A removable robot hand weighing 0.8 kg, holding up to 0.7 kg some 125 mm beyond its wrist face, has to be carried on an arm's last drive. With z = 0 at the hand's wrist face and z pointing into the hand, the drive's output face lies at z = −3 and offers an 8 mm pilot bore, and six M2.5 threads and three 2 mm pins on a 14.5 mm circle; it can twist with 10.8 N m for a moment. The hand ends in a tube of 57 mm bore, free to a depth of 23.5 mm, with six M3 screws pointing inward at z = 19. An M8 × 1 cable socket must sit on the palm side at z = 8.5, and its plug pair needs stowing inside. The socket's 10 mm collar stands out through a notch in the tube, 10.3 mm wide, which is open at the wrist face and reaches to z = 13.65. A plastic skirt with a 42.2 mm hole fills the gap from z = −3 to 0 and needs two M2 screws, 48 mm apart. Yearly need: 200.

A cup does all of this: its floor bolts to the drive, its wall carries the hand, and the plug pair lies inside. All main faces are round and share one axis, so it is turned from 6061-T6, then cross-drilled and anodised.

The outside is 56.9 mm, a sliding fit in the hand's tube, and 23 mm long, so it stops 0.5 mm short of the tube's end. The 44 mm bore leaves a wall of 6.45 mm, enough thread for the radial M3 screws and for the cable socket, which sits on a small flat.

The floor is 5.5 mm thick. Under 10.8 N m each pin takes 10.8 / (3 × 0.00725) = 497 N, or 83 MPa on the 3 mm by which it enters. A 7.97 mm spigot centres the cup on the drive. Its 42 mm step centres the skirt, which the wide rim then holds.

The model, in build123d:

```python
"""Wrist adapter. The metal core that carries the hand; z = 0 is the hand's wrist face"""

import math
from types import SimpleNamespace
from build123d import *

CHEEK_T = 5.5
ADAPTER_T = 3
ADAPTER_SPIGOT = 23
RADIAL_X = 19
ADAPTER_BORE, ADAPTER_STEP, SLEEVE_SCREWS = 44, 42, [(0, -24), (0, 24)]
LEAD_X = 8.5
LEAD_SOCKET = 10
CLAMP_GAP = 0.2  # a gap inside the drive; it does not shape this part


def drive_size(**s):
    """One size of joint drive. Its stations are depths below the output face."""
    s = SimpleNamespace(**s)
    s.race_end = 10
    s.gear_face = s.race_end + 1
    s.cap_end = s.gear_face - CLAMP_GAP
    s.gear_end = s.race_end + s.gear
    s.stack_from = s.gear_end + 4.5
    s.wall = s.stack_from + s.stack + 4.5
    s.pockets = s.wall - 1.5
    s.board = s.wall + 5.5
    s.vent = s.board - 1.5
    s.end = s.board + 7.5
    s.half = (s.end + s.cover + 0.5) / 2
    s.recess = s.stator + 0.5
    circle = lambda d, angles: [(d / 2 * math.cos(math.radians(a)), d / 2 * math.sin(math.radians(a))) for a in angles]
    s.ties, s.outs, s.dowels = circle(s.tie, (30, 150, 210, 330, 90, 270)), circle(s.out, range(0, 360, 60)), circle(s.out, (30, 150, 270))
    s.ring_pins, s.cone_ties, s.cone_key = circle(s.tie, (60, 180, 300, 0, 120, 240)), circle(s.tie, range(60, 360, 60)), circle(s.tie, (255,))
    return s


SMALL = drive_size(name="Wrist", od=53, bore=20, race=36, gear=14, ratio=50, efficiency=0.9, stator=40, stack=8, gap=25.5, hub=17, torque=0.1, amps=1.4, overload=2.4, tie=46, tie_l=25, rear=4, out=14.5, out_d=2.5, dowel=2, pilot=8, cover=3.5, foot=34, foot_t=7, foot_w=36, foot_screws=12, key_pin=3, foot_pins=6.5, ports=(0,), vents=(-80, -45, 45, 80))
DOWEL_PROUD = 3
WRIST_BORE = 57
X = Vector(1, 0, 0)
Z = Vector(0, 0, 1)
CUT = Mode.SUBTRACT
PITCH = {1.6: 0.35, 2: 0.4, 2.5: 0.45, 3: 0.5, 4: 0.7, 5: 0.8}
CLEAR = {1.6: 1.8, 2: 2.2, 2.5: 2.7, 3: 3.2, 4: 4.3, 5: 5.5}


def turned(profile, mode=Mode.ADD, at=(0, 0)):
    """Revolves the corners (diameter, z) or (diameter, z, chamfer) about Z."""
    points = []
    for before, here, after in zip([profile[-1], *profile], profile, [*profile[1:], profile[0]]):
        p = Vector(here[0] / 2, 0, here[1])
        points += [p + (Vector(q[0] / 2, 0, q[1]) - p).normalized() * here[2] for q in (before, after)] if len(here) > 2 else [p]
    revolve(Face(Wire.make_polygon([p + Vector(*at) for p in points])), Axis(Vector(*at), Z), mode=mode)


def spots(way, points, face):
    """Planes at the points (u, v) of the face across that way, each looking along it."""
    place = (lambda u, v: (face, u, v)) if way.X else (lambda u, v: (u, face, v)) if way.Y else (lambda u, v: (u, v, face))
    return [Plane(place(*p), z_dir=way) for p in points]


def drilled(way, points, face, d, depth, mode=CUT):
    with Locations(*spots(way, points, face)):
        Cylinder(d / 2, depth, align=(Align.CENTER, Align.CENTER, Align.MIN), mode=mode)


def tapped(way, points, face, d, depth):
    """A blind thread, with its core hole three pitches deeper."""
    drilled(way, points, face, d, depth)
    drilled(way, points, face, d - PITCH[d], depth + 3 * PITCH[d])


def dowel_seats(s, face=0, through=None):
    """Three coiled spring pins take the torque from the drive into the adapter; they give where the holes stray."""
    drilled(Z, s.dowels, face, s.dowel, through or DOWEL_PROUD + 0.5)


def radial(x, d):
    """Six places round the wrist, each looking at its axis."""
    return [Rot(a, 0, 0) * Location(Plane((x, 0, d / 2), z_dir=-Z)) for a in range(0, 360, 60)]


ALONG_HAND = Rot(0, 90, 0)  # turned pieces have their z along the hand's x

s = SMALL
with BuildPart() as adapter:
    turned([(0, -ADAPTER_T - 2), (s.pilot - 0.03, -ADAPTER_T - 2, 0.3), (s.pilot - 0.03, -ADAPTER_T), (ADAPTER_STEP, -ADAPTER_T, 0.4), (ADAPTER_STEP, 0), (WRIST_BORE - 0.1, 0), (WRIST_BORE - 0.1, ADAPTER_SPIGOT, 0.8),
            (ADAPTER_BORE, ADAPTER_SPIGOT), (ADAPTER_BORE, CHEEK_T - ADAPTER_T), (0, CHEEK_T - ADAPTER_T)])
    drilled(Z, s.outs, -ADAPTER_T, CLEAR[s.out_d], CHEEK_T)
    dowel_seats(s, -ADAPTER_T, CHEEK_T)
    tapped(Z, SLEEVE_SCREWS, 0, 2, 4)
    with Locations(*[ALONG_HAND.inverse() * place for place in radial(RADIAL_X, WRIST_BORE)]):
        Cylinder(1.5, 18, mode=CUT)
    drilled(-X, [(0, LEAD_X)], WRIST_BORE / 2, LEAD_SOCKET + 0.4, 0.7)
    drilled(-X, [(0, LEAD_X)], WRIST_BORE / 2, 8, 10)  # M8 x 1 for the hand's socket, on the palm side

result = adapter.part
```
